- Sits on the top end of an upright ball screw that raises a robot's torso. It stops the nut from running off, and steadies the screw's free end.
- Screw: 16 mm diameter, flat end with an M6 thread 14 deep on its axis. It turns at up to 1200 rpm.
- Round it: an aluminium tube with a bore of 26 mm, which doesn't turn but slides along the screw at up to 200 mm/s. No grease can be renewed there.
- Nut: comes up from below. Its end face is a ring from 16.1 to 26 mm diameter, level with the screw's end when it strikes.
- Hardest steady push: the drive's peak of 4000 N, upward.
- Worst blow: the nut strikes at 200 mm/s, with about 35 kg of torso, arms and load on it.
- Indoors, 50 a year.

The piece is both a plain bearing that runs dry on aluminium and a buffer. Acetal does both, and turning from bar gives it in one go.

The outside is 25.7 mm, 0.3 less than the bore. At 1200 rpm it rubs at π × 0.0257 × 20 = 1.6 m/s, under next to no load, as it only keeps the screw from whipping. The play also leaves the plastic room to swell when warm. But only the hole centres the piece, and the usual 6.6 mm for an M6 screw would let it sit (6.6 − 6) / 2 = 0.3 mm off the screw's axis, twice the 0.15 mm that the tube leaves all round. Near the nut, where the screw can't give, it would then rub hard at every turn. So the hole is reamed to 6 mm, which keeps it within about 0.1 mm.

It's 10 mm long with a 6 mm hole, for an M6 screw and a wide washer on top. Both rims have 1 mm chamfers, which lead it into the tube. They leave a 23.7 mm end face, so the nut strikes a ring of π/4 × (23.7² − 16.1²) = 238 mm². At a steady 4000 N that is 17 MPa, well under what acetal bears.

A strike at full speed is harder. 35 kg at 0.2 m/s bring 0.7 J. The motor's rotor and the screw, roughly 1.3 kg cm² together, turn at 126 rad/s and bring ½ × 0.00013 × 126² = 1.0 J more. The acetal is stiff: 2800 × 238 / 10 = 67 kN/mm. It stops them at up to √(2 × 1.7 × 67 × 10⁶) = 15 kN, or 63 MPa. Acetal yields at about 65 MPa, so next to nothing is left. The drive must slow to 50 mm/s before the end of its travel, which cuts the blow to a quarter, 3.8 kN.

The M6 screw alone holds the piece down, so it takes the same blow: 15 kN on its 20.1 mm² is 750 MPa. Class 8.8 yields at 640 MPa, and if the screw breaks, the nut can run off. It must be class 12.9, which bears about 1080 MPa. After a strike at full speed the piece, its washer and its screw are changed.

CAD program (CadQuery, mm):

```python
"""Screw end stop."""

import cadquery as cq

MAST_BORE = 26
END_BUSH = (MAST_BORE - 0.3, 6, 10, 1)  # the hole is reamed: it alone centres the piece, on its M6 screw


def make_ring(outer, inner, height, edge):
    """A washer, spacer, pin or plain ring that stands on z = 0."""
    return (
        cq.Workplane("XY")
        .circle(outer / 2)
        .extrude(height)
        .faces("<Z or >Z")
        .edges()
        .chamfer(edge)
        .cut(cq.Workplane("XY").circle(inner / 2).extrude(height))
    )


result = make_ring(*END_BUSH)
```
